A thin ABS cover on a floor grinder is screwed at its front only; its rear must push onto the machine's shell and pull off again by hand. The shell is 5 mm thick and has a rubber grommet with a 9.6 mm bore. The cover's inner face stands about 47 mm outside the shell there and slants about 16 degrees from square to the grommet's bore. The connecting piece is fixed to that inner face and must not mark the outside. Expect vibration and splashes, and plan for 600 a year.

Nothing may show outside, so the piece is glued on, and ABS bonds well to an ABS cover. Its foot is a 16 mm stem cut off at the slant of the cover's inner face, with 0.3 mm left for glue.

From the cover the stem runs inward and tapers to a 10 mm neck, which sits tight in the 9.6 mm rubber and so can't rattle. Behind the neck is an 11 mm head: small enough to squeeze through by hand, large enough to hold. The tip tapers to 7 mm to find the hole.

A mould wouldn't pay for 600 small pieces a year, so they are printed. I print them lying down, with the layers along the stem, because a pull would part layers that lie across the neck.

CAD program (CadQuery, mm):

```python
"""Cheek peg. The cheek is the cover; the origin is on its inner face, on the peg's axis, and z points outward."""

import cadquery as cq

CHEEK_SLOPE = 0.2945  # fall of the cheek's inner face along x, at the peg

peg = (
    cq.Workplane("XZ")
    .polyline([(0, -66), (3.5, -66), (5.5, -60), (5.5, -58), (5, -57), (5, -40), (8, -37), (8, 12), (0, 12)])
    .close()
    .revolve(360, (0, 0), (0, 1))
)

# The foot is cut to the slope of the cheek
above = (
    cq.Workplane("XZ")
    .polyline([(-10, -0.3 + 10 * CHEEK_SLOPE), (10, -0.3 - 10 * CHEEK_SLOPE), (10, 13), (-10, 13)])
    .close()
    .extrude(10, both=True)
)

result = peg.cut(above)
```
